We need the level plate of a levelling foot for the headstock of a pipe welding cell. The foot stands out from the vertical side of a 100 mm square base tube. Two upright side plates, 56 mm apart, are welded to the tube and flank your plate. They reach no more than 100 mm out.

An M16 levelling stud comes up from the floor pad, midway between the side plates and 62 mm out from the tube's face. It has a nut above and a nut below your plate, each 24 mm across flats. The plate's underside is 44 mm above the floor.

Worst load on one foot is 10 kN along the stud, up or down, when the chuck stalls under a heavy spool. Indoor workshop. 80 a year.

The stud pushes at the middle of a plate held along both sides, so I treat it as a beam across the 56 mm gap. With simple ends, 10 kN gives 10,000 × 56 / 4 = 140 N m.

In 12 mm plate, 88 mm long less the 17.5 mm hole, the section modulus is 70.5 × 12² / 6 = 1690 mm³. That makes 83 MPa. The welds to the side plates and tube will lower it. S355 leaves a wide margin, and a stiff shelf keeps the headstock level.

The length of 88 mm puts 26 mm of plate beyond the stud's centre, so the nut, about 14 mm to its corners, sits fully on metal. The 17.5 mm hole lets the M16 stud find its place.

It is a plain rectangle with one hole, so the laser finishes it in one cut. There is no bend, because the side plates do the stiffening.

The part in CadQuery (millimetres):

```python
"""Foot shelf."""

import cadquery as cq

CLEAR = {3: 3.4, 4: 4.5, 5: 5.5, 6: 6.6, 8: 9, 10: 11, 12: 13.5, 16: 17.5, 20: 22}  # ISO 273, medium

FOOT_WIDTH = 72
FOOT_REACH = 88
FOOT_STUD = 62
SHELF_FOOT_T = 12
GUSSET_T = 8

shelf = (
    cq.Workplane("XY")
    .box(FOOT_REACH, FOOT_WIDTH - 2 * GUSSET_T, SHELF_FOOT_T, centered=(False, True, False))
    .faces(">Z")
    .workplane(origin=(FOOT_STUD, 0, SHELF_FOOT_T))
    .hole(CLEAR[16])
)

result = shelf
```
